This piece holds a printing carriage to its drive belt and is also what the carriage lands on at both ends of its travel.

Datum is the flat face of the carriage's upright plate, at its centre. The back of the belt, 25 mm wide, runs 16.3 mm from that face. Beyond the belt lies a toothed jaw, 54 × 62 mm, with M5 threads at ±19.5 across and ±22 up and down; the screws come through the carriage plate.

Rubber buffers of 20 mm diameter wait in pairs, ±25.5 mm across and 11 mm from the datum face. They must be met 40 mm below and 45 mm above the centre. The belt pulls with 1,400 N at peak; each buffer pushes with up to 1 kN. Number a year: 30.

Belt back and carriage plate set the thickness: 16.3 mm, so the belt runs straight into the clamp without being bent aside. That is an odd size for plate, so the block is milled, from 6061, in two set-ups.

Its top and bottom edges are the landing faces, 85 mm apart. They cover the buffers from 1 mm off the carriage plate out to 16.3 mm, about three quarters of their width. Across, the block is 76 mm wide and ends 2.5 mm outside the buffers. At 1 kN the edges are hardly stressed.

Four 5.5 mm holes pass the screws to the jaw. They leave more than 4 mm beside the belt, so its cords stay whole. The jaw's teeth carry the 1,400 N; this block only has to press the belt into them evenly, for which a solid back is enough.

The part in OpenSCAD (millimetres):

```openscad
// Belt clamp.

$fn = 96;

CLEAR_5 = 5.5;
RAIL_20_TOP = 30;  // size 20 profile rail and square block
SECTION = [80, 40];
CROSS_T = 10;
STAGE_GAP = RAIL_20_TOP + CROSS_T;
FIXED_X = 310;
MIDDLE_X = FIXED_X + SECTION[0] + STAGE_GAP;
OUTER_X = MIDDLE_X + (SECTION[0] + SECTION[1]) / 2 + STAGE_GAP;
BELT_PITCH = 5;
BELT_T = 2.4;
SCAN_X = 538;
SCAN_TEETH = 30;
CLAMP_Z = [-40, 45];
CLAMP_BOLTS = grid(19.5, 22);
RUNNER_X = OUTER_X + SECTION[1] / 2 + RAIL_20_TOP;

// The points u to either side and v above and below a centre.
function grid(u, v, at = [0, 0]) =
    [for (a = [-u, u], b = [-v, v]) at + [a, b]];

// Outside radius of an HTD 5M pulley.
function pulley_r(teeth) =
    round((teeth * BELT_PITCH / (2 * PI) - 0.57) * 10) / 10;

module oblong(u0, u1, v0, v1, radius) {
    offset(r = radius)
        offset(delta = -radius)
            translate([u0, v0])
                square([u1 - u0, v1 - v0]);
}

module holes(d, points) {
    for (p = points)
        translate(p)
            circle(d = d);
}

t = RUNNER_X - SCAN_X - pulley_r(SCAN_TEETH) - BELT_T;

translate([-t, 0, 0])
    rotate([90, 0, 90])
        linear_extrude(height = t)
            difference() {
                oblong(-38, 38, CLAMP_Z[0], CLAMP_Z[1], 2);
                holes(CLEAR_5, CLAMP_BOLTS);
            }
```
